- Job: top platform of a small tracked robot. It ties two side frames together and carries the user's equipment, 50 N.
- Datum: deck centre; x right as seen from the front, y rearward, mm.
- Side frames: flat tabs under the deck, reaching in to x ±64.5, from y ±24 to ±71.5; M3 at x ±69, y ±33 and ±63.
- 37 mm motor brackets: holes 23.5 × 30, using those M3 places as their outer holes.
- 25 mm motor brackets: holes 14 × 16, centred at (±53.5, ±48).
- Upper deck: M3 pillars at 133 × 180.
- Controller: holes at (-27, -16), (-27, -64), (24.5, -31), (24.5, -59), for screws up to M2.5.
- Servos: openings 41.5 × 22 at (0, 8) and 25 × 12 at (0, -76.5).
- Two lamps face forward: M12 thread, 18 mm washers, at x ±30, 16.5 below the top face.
- Tracks run outside x ±89.
- Indoor use; 3,000 a year.

The deck spans 138 mm between its screws and has to hold many hole patterns and two lamps. At 3,000 a year laser-cutting suits it: every pattern is cut in one pass, with no die. I use 5052-H32, which folds at a radius equal to its thickness.

With 50 N at mid-span the moment is 50 × 138 / 4 = 1,725 N mm. The openings leave 124 mm of metal on the centreline, so 2.5 mm sheet sees about 13 MPa.

The plate is 155 × 198 mm with 10 mm corners, clear of the tracks. The lamps need an upright face, so the front edge folds down into a lip 108 mm wide that reaches 32.5 mm below the top. The bend ends 5 mm down and the lamp washers begin at 7.5, so they sit on flat metal. Lamp holes are 13 mm, M3 holes 3.4. Further round holes and slots give the user places for cables and fixings. The sheet is tumbled and anodised.

The 25 mm brackets' pattern is centred at x ±53.5. At x ±57.5 its outer holes would lie half over the side frames' tabs, and an M3 screw there would strike the tab by 1.5 mm. Now the centres of the outer holes, at x ±60.5, are 4 mm from the tabs, which clears an M3 nut and washer. The inner holes, at x ±46.5, keep 3.7 mm of metal to the nearest holes of the 37 mm brackets.

A standard servo's screws stand 49.5 × 10 mm apart. Notches 50 mm overall would let M3 screws stand no more than 47 mm apart, so those of the larger opening are 53 mm overall, which puts the screws at the centres of their round ends.

CAD program (build123d, mm):

```python
"""Deck."""

from build123d import *

SHEET = 2.5
BEND_R = SHEET  # the least that the alloy bears
BEND_OUT = BEND_R + SHEET
M3_CLEAR = 3.4
DECK_W, DECK_L, DECK_CORNER = 155, 198, 10
LIP_W, LIP_H, LIP_CORNER = 108, 32.5, 15
LAMP_X, LAMP_DROP, LAMP_HOLE = 30, 16.5, 13
BOLT_X, BRACKET_Y = 69, 48
BRACKET_37 = (23.5, 30)  # holes of a 37 mm motor bracket; the outer two take the frame screws
BRACKET_25, BRACKET_25_X = (14, 16), 53.5  # holes of a 25 mm motor bracket, clear of the side frames' tabs
CORNER_HOLES = (133, 180)  # for the pillars of a second deck
PAIRED_HOLES = [(BOLT_X, 10, M3_CLEAR), (BOLT_X, -10, M3_CLEAR), (42, -16.5, M3_CLEAR), (42, -79.5, M3_CLEAR),
                (45, 0, 15), (37.5, -48, 8), (32, -72.5, 8)]  # x, y, diameter; on both sides
CABLE_HOLE_Y, CABLE_HOLE = 76, 15
SMALL_HOLE = 2.7
BOARD_HOLES = [(-27, -16), (-27, -64), (24.5, -31), (24.5, -59), (-21.3, -16), (21.3, -16), (-21.3, -64), (21.3, -64),
               (-19.5, -23), (-19.5, -51), (24.5, -23), (24.5, -38), (11.5, -39.5)]  # the first four: Arduino Uno
DIAMOND_Y, DIAMOND = 57.5, (14, 10)
FIELD_Y, FIELD_PITCH, FIELD_FRONT_Y = 35.5, 7.1, 26.5
SLOT_W = 3.2
END_SLOT = (86, 4.5)
SIDE_SLOTS, SIDE_SLOT_L = [(59.5, 0), (34, 32)], 23
CORNER_SLOTS, CORNER_SLOT_L = (59.5, 82), 20
CROSS_SLOT_Y, CROSS_SLOT_L = -47, 30.5
SERVO_Y, SERVO, SERVO_NOTCH, SERVO_NOTCH_PITCH = 8, (41.5, 22), (53, 3.5), 10  # standard servo, its screws 49.5 x 10 apart
MICRO_SERVO_Y, MICRO_SERVO, MICRO_SERVO_NOTCH = -76.5, (25, 12), (32.5, 2.5)  # 9 g servo
LIP_Y = -DECK_L / 2 - BEND_OUT


def deck_face():
    with BuildSketch() as face:
        RectangleRounded(DECK_W, DECK_L, DECK_CORNER)
        with BuildSketch(mode=Mode.SUBTRACT):
            with GridLocations(2 * BOLT_X - BRACKET_37[0], 2 * BRACKET_Y, 2, 2), GridLocations(*BRACKET_37, 2, 2):
                Circle(M3_CLEAR / 2)
            with GridLocations(2 * BRACKET_25_X, 2 * BRACKET_Y, 2, 2), GridLocations(*BRACKET_25, 2, 2):
                Circle(M3_CLEAR / 2)
            with GridLocations(*CORNER_HOLES, 2, 2):
                Circle(M3_CLEAR / 2)
            for x, y, d in PAIRED_HOLES:
                with Locations((x, y), (-x, y)):
                    Circle(d / 2)
            with Locations((0, CABLE_HOLE_Y)):
                Circle(CABLE_HOLE / 2)
            with Locations(*BOARD_HOLES, (0, FIELD_Y + FIELD_PITCH)):
                Circle(SMALL_HOLE / 2)
            with Locations((0, FIELD_Y)):
                with GridLocations(FIELD_PITCH, 0, 6, 1):
                    Circle(SMALL_HOLE / 2)
                with GridLocations(3 * FIELD_PITCH, 2 * FIELD_PITCH, 2, 2):
                    Circle(SMALL_HOLE / 2)
            with Locations((0, FIELD_FRONT_Y)):
                Circle(M3_CLEAR / 2)
            with Locations((0, DIAMOND_Y)):
                with GridLocations(DIAMOND[0], 0, 2, 1):
                    Circle(M3_CLEAR / 2)
                with GridLocations(0, DIAMOND[1], 1, 2):
                    Circle(M3_CLEAR / 2)
            with GridLocations(0, CORNER_HOLES[1], 1, 2):
                SlotOverall(*END_SLOT)
            with Locations(*[(side * x, y) for x, y in SIDE_SLOTS for side in (1, -1)]):
                SlotOverall(SIDE_SLOT_L, SLOT_W, rotation=90)
            for side, end in ((1, 1), (1, -1), (-1, 1), (-1, -1)):
                with Locations((side * CORNER_SLOTS[0], end * CORNER_SLOTS[1])):
                    SlotOverall(CORNER_SLOT_L, SLOT_W, rotation=-45 * side * end)
            with Locations((0, CROSS_SLOT_Y)):
                SlotOverall(CROSS_SLOT_L, SLOT_W)
            with Locations((0, SERVO_Y)):
                RectangleRounded(*SERVO, 0.5)
                with GridLocations(0, SERVO_NOTCH_PITCH, 1, 2):
                    SlotOverall(*SERVO_NOTCH)
            with Locations((0, MICRO_SERVO_Y)):
                RectangleRounded(*MICRO_SERVO, 0.5)
                SlotOverall(*MICRO_SERVO_NOTCH)
    return face.sketch


def lip_face():
    """The flat of the lip, hanging from the end of its bend at y = 0."""
    with BuildSketch() as face:
        Rectangle(LIP_W, LIP_H - BEND_OUT, align=(Align.CENTER, Align.MAX))
        fillet(face.vertices().group_by(Axis.Y)[0], LIP_CORNER)
        with Locations((0, BEND_OUT - LAMP_DROP)), GridLocations(2 * LAMP_X, 0, 2, 1):
            Circle(LAMP_HOLE / 2, mode=Mode.SUBTRACT)
    return face.sketch


def bend_section(align):
    """One quarter of the ring between a bend's inner and outer radius."""
    with BuildSketch() as section:
        Circle(BEND_OUT)
        Circle(BEND_R, mode=Mode.SUBTRACT)
        Rectangle(BEND_OUT, BEND_OUT, align=align, mode=Mode.INTERSECT)
    return section.sketch


top, lip, bend = deck_face(), lip_face(), bend_section((Align.MAX, Align.MIN))
with BuildPart() as deck:
    extrude(top, SHEET)
    extrude(Plane.YZ * Pos(-DECK_L / 2, -BEND_R) * bend, LIP_W / 2, both=True)
    extrude(Plane.XZ.offset(-LIP_Y - SHEET) * Pos(0, -BEND_R) * lip, SHEET)

result = deck.part
```
